An electronics cabinet hangs on the inner face of a steel post, 122 mm wide and 40 mm thick. This part is the cabinet's backbone at the post.

Positions in mm: heights from the floor, sideways from the post's axis towards the door.

- Cabinet: 40 kg, centre of mass 130 to the side. Allow 3 g of shock.
- It is held by two M8 screws, 50 long, that come through the post at heights 1,660 and 1,965.
- The cabinet's lids, to which the part is joined, have their inner faces at 1,414 and 2,111.
- Two door latches end in M6 screws, 100 to the side, at heights 1,588 and 2,035. They reach 10 past the post's inner face.
- A stop button's contact block, 43 across, comes 5 through the post at 1,480. A cable comes through at 1,812.
- Modules start 125 to the side.
- 120 a year.

Both sets of screws end 10 mm behind the post, so a 10 mm plate lying against it can take all the threads. That gives M8 an engagement of 1.25 diameters without loose nuts inside the cabinet.

At 3 g the cabinet pulls with 1.2 kN. Each M8 screw takes 600 N of weight, and 1,200 x 130 / 305 = 510 N from the offset, so S235 is ample.

The plate is as wide as the post and fills the height between the lids, where it is welded. Two tabs, 40 mm high, reach out to 115 mm and carry the latch threads. Between them the edge stays back and leaves the door opening free.

A 56 mm hole clears the stop button's contacts, and a 14 mm hole passes the cable. Laser cutting makes the outline; the threads are tapped afterwards.

The model, in OpenSCAD:

```openscad
// Cabinet strap.
//
// The post's axis lies at X = 327, and X runs towards the door. Y is the height
// from the floor, and Z runs through the thickness.

$fn = 96;

PAD_W = 122;
POST_X = 327;
STOP_Z = 1480;
STATUS_Z = 1812;
CABINET_Z = [1410, 2115];
CABINET_LID_T = 4;
POST_EDGES = [POST_X - PAD_W / 2, POST_X + PAD_W / 2];
CABINET_BOLT_ZS = [1660, 1965];
CABINET_LATCHES = [[427, 2035], [427, 1588]];
STOP_WAY = 46;
CABINET_IN = [CABINET_Z[0] + CABINET_LID_T, CABINET_Z[1] - CABINET_LID_T];
THICKNESS = 10;

module panel(x0, x1, y0, y1) {
    translate([x0, y0])
        square([x1 - x0, y1 - y0]);
}

module rounded_panel(x0, x1, y0, y1, r) {
    offset(r = r)
        offset(delta = -r)
            panel(x0, x1, y0, y1);
}

module holes(points, diameter) {
    for (p = points)
        translate(p)
            circle(d = diameter);
}

linear_extrude(height = THICKNESS)
    difference() {
        union() {
            panel(POST_EDGES[0], POST_EDGES[1], CABINET_IN[0], CABINET_IN[1]);
            for (p = CABINET_LATCHES)
                rounded_panel(POST_EDGES[0], p[0] + 15, p[1] - 20, p[1] + 20, 8);
        }
        holes(CABINET_LATCHES, 6);
        holes([for (z = CABINET_BOLT_ZS) [POST_X, z]], 8);
        holes([[POST_X, STOP_Z]], STOP_WAY + 10);
        holes([[POST_X, STATUS_Z]], 14);
    }
```
